- Job: close a round service hatch on top of a robot's shoulder, through which a fitter reaches screws and a cable sleeve.
- Datum: the hatch's axis. The hatch is 66 mm across.
- The flat seat round it reaches at least 45 mm from the axis in one direction (A) and 39 mm in the other (B), save on one side of B, where the casting's slanting edge ends it at 38.6 mm (at A -36) to 37.1 mm (at A +36). Its corners have a radius of 8.5 mm.
- The seat has four M3 threads, at A ±34 and B ±24.
- A foam gasket lies between, 1.5 mm thick when free. It must end up squeezed to 1 mm, however hard the screws are tightened.
- Load: only the foam's push.
- Surroundings: grinding dust and welding spatter.
- Quantity: 400 a year.

This is a flat cover with almost no load, so 2 mm 5052 sheet is enough, laser-cut, tumbled and painted.

At 88 × 75 mm with 8 mm corners it stays inside the seat, but for some 20 mm of one long edge, which stands out by up to 0.4 mm where the hatch is over 8 mm away. It still overlaps the hatch by 4.5 mm at the narrowest place, which is the gasket's land.

The gasket must not depend on the fitter's hand. I use screws with a 4 mm shoulder that is 3 mm long: 2 mm of lid and 1 mm of squeezed foam. The shoulder seats on the casting and the head stops the lid there. The holes are 4.4 mm, so the lid has 0.2 mm of room all round each shoulder.

The model, in OpenSCAD:

```openscad
// Shoulder lid.

$fn = 96;

eps = 0.01;

LID = [88, 75];
LID_R = 8;
LID_T = 2;
LID_HOLE = 4.4;
LID_SCREWS = [34, 24];

module rounded_box(size, r) {
    offset(r) square([size.x - 2 * r, size.y - 2 * r], center = true);
}

module corners(a, b) {
    for (i = [-1, 1], j = [-1, 1])
        translate([i * a, j * b]) children();
}

difference() {
    linear_extrude(LID_T) rounded_box(LID, LID_R);

    translate([0, 0, -eps])
        corners(LID_SCREWS.x, LID_SCREWS.y)
            cylinder(d = LID_HOLE, h = LID_T + 2 * eps);
}
```
